A strapping tool stands on the load on a steel foot 14 mm high, and at each end of this foot a guide keeps the rear edge of two steel strap layers, together up to 1.5 mm thick, in line as they are pulled over the foot's top face. The guide sits on the foot's flat end face; its guiding edge stands 9.65 mm behind the centreline of the strap path for 19 mm strap, and on site it must move to 8.15 mm for 16 mm strap. Two tapped M4 holes in the end face, 3 and 11 mm behind the same centreline and 4.8 mm above the sole, take its screws. The strap goes in from the front, so that side must stay open at the height of the foot's top, and nothing may reach below the sole; dust and rubbing strap are normal, and 4,000 guides a year are needed.

The guide needs one hard edge, an open front and two positions 1.5 mm apart. A flat L does this, laser cut from 3.04 mm C45 plate and hardened to 45 HRC against the rubbing strap.

The upright leg carries the guiding edge to 21.5 mm above the sole, 6 mm over the thickest pair of layers. The low leg ends at 9.5 mm, 4.5 mm under the foot's top, so the strap passes over it from the front. The inner corner's 4 mm radius ends at 13.5 mm, still below the strap, which therefore meets only the straight edge. The lower edge stays 0.5 mm above the sole, so the foot alone rests on the load.

Two slots for M4 screws are 4.5 mm wide and allow the 1.5 mm shift: loosen, slide, tighten. The plate has no bends or countersinks, so one shape fits both ends of the foot.

CAD program (OpenSCAD, mm):

```openscad
// Strap guide, drawn lying flat: x (the Y sizes) runs back from the foot's front edge,
// y (the Z sizes) runs up from its sole. The strap path's centreline is at x = MID.

$fn = 96;

MID = 21;
PATH_W = 19.3;
NARROW_SHIFT = 1.5;
PLATE_T = 3.04;
GUIDE_SCREWS = [24, 32];
GUIDE_SCREW_Z = 4.8;
GUIDE_Y = [14, 38];
GUIDE_Z = [0.5, 9.5, 21.5];
CLEAR = 4.5;  // ISO 273 clearance hole for M4
eps = 0.01;

function unit(v) = v / norm(v);

// A face through square corners [u, v, fillet radius].
module outline(corners) {
    n = len(corners);
    polygon([
        for (i = [0 : n - 1])
            let (
                c = corners[i],
                before = corners[(i + n - 1) % n],
                after = corners[(i + 1) % n],
                p = [c[0], c[1]],
                r = c[2],
                a = unit([before[0], before[1]] - p),
                b = unit([after[0], after[1]] - p)
            )
            for (k = [0 : $fn / 4])
                let (t = k * 360 / $fn)
                p + r * (a * (1 - sin(t)) + b * (1 - cos(t)))
    ]);
}

module slot(a, b, width) {
    hull()
        for (p = [a, b])
            translate(p) circle(d = width);
}

module guide() {
    y0 = GUIDE_Y[0];
    y1 = GUIDE_Y[1];
    z0 = GUIDE_Z[0];
    z1 = GUIDE_Z[1];
    top = GUIDE_Z[2];
    edge = MID + PATH_W / 2;

    difference() {
        linear_extrude(PLATE_T)
            outline([[y0, z0, 4], [y1, z0, 2], [y1, top, 1.5], [edge, top, 1.5], [edge, z1, 4], [y0, z1, 4]]);
        for (y = GUIDE_SCREWS)  // slid forward for 16 mm strap
            translate([0, 0, -eps])
                linear_extrude(PLATE_T + 2 * eps)
                    slot([y, GUIDE_SCREW_Z], [y + NARROW_SHIFT, GUIDE_SCREW_Z], CLEAR);
    }
}

guide();
```
